The folding camera mast of an underwater vehicle swings on a 30 mm shaft, 75 mm above an aluminium base plate. An actuator holds one end of the shaft; this bracket holds the other. It takes a plain bush of 38 mm outside diameter whose body is 16 mm long, with a 4 mm flange on the side of the mast's arm. The arm swings 5 mm from the bracket's inner face, and the base plate ends 30 mm out from that face.

With the mast up and the vehicle rolled by 30 degrees, the shaft loads the bush with about 1.8 kN, square to its axis. The bracket stands in sea water and spray. Three a year are wanted.

The load lies in the plane of the bracket, so a flat plate on edge is enough, with no ribs. I cut it from 20 mm 5052 and weld it to the base plate. The thickness holds the bush's whole 16 mm body, and leaves 10 mm of base outside for the weld.

The head is a disc of 80 mm round a reamed 38 mm bore, with 21 mm of metal about the pressed-in bush. The bush's flange takes 4 of the 5 mm to the swinging arm.

Below the head the plate widens to a 120 mm foot. If the whole 1.8 kN pushed along the deck, the moment at the foot would be 1.8 × 75 = 135 Nm, only 3 MPa. The wide foot is there for weld length and to keep the bore square to the shaft.

The part in build123d (millimetres):

```python
"""Pivot bracket. The origin is on the bore's axis, at the inner face; Y points up from the base plate, Z outward."""

from collections import namedtuple
from build123d import *

PLATE = 20
SERVO_FLAT = 75
BUSH = (38, 20)
Z = Vector(0, 0, 1)
Bore = namedtuple("Bore", "at along d depth tap tap_depth pitch sink ream", defaults=(0, 0, 0, 0, 0))


def reamed(at, along, d, depth):
    return Bore(Vector(at), Vector(along), round(d - 0.3, 1), depth, ream=d)


def spun(points):
    """The solid that a half section of (radius, z) points gives about Z."""
    return Solid.revolve(Face(Wire.make_polygon([(r, 0, z) for r, z in points])), 360, Axis.Z)


def drill(holes):
    """Cuts the holes from the piece that is being built."""
    cutters = []
    for h in holes:
        r, mouth = (h.ream or h.d) / 2, (h.tap or h.ream or h.d) / 2
        points = [(h.sink / 2, -2), (h.sink / 2, 0), (mouth, h.sink / 2 - mouth)] if h.sink else [(mouth, -2)]
        points += [(mouth, h.tap_depth), (r, h.tap_depth)] if h.tap else []
        cutters.append(spun([(0, -2), *points, (r, h.depth), (0, h.depth + 0.6 * r)]).moved(Location(Plane(h.at, z_dir=h.along))))
    if cutters:
        add(cutters, mode=Mode.SUBTRACT)


def finished(builder, holes=(), **features):
    """The built piece, with its holes and any other features noted on it."""
    piece = builder.part
    piece.holes = list(holes)
    for key, value in features.items():
        setattr(piece, key, value)
    return piece


def plate(outline, thick, holes=()):
    with BuildPart() as part:
        extrude(outline, amount=thick, dir=Z)
        drill(holes)
    return finished(part, holes, outline=outline, thick=thick)


with BuildSketch() as sketch:
    Circle(40)
    Polygon((-60, -SERVO_FLAT), (60, -SERVO_FLAT), (38, 10), (-38, 10), align=None)

result = plate(sketch.sketch, PLATE, [reamed((0, 0, PLATE), -Z, BUSH[0], PLATE + 14)])
```
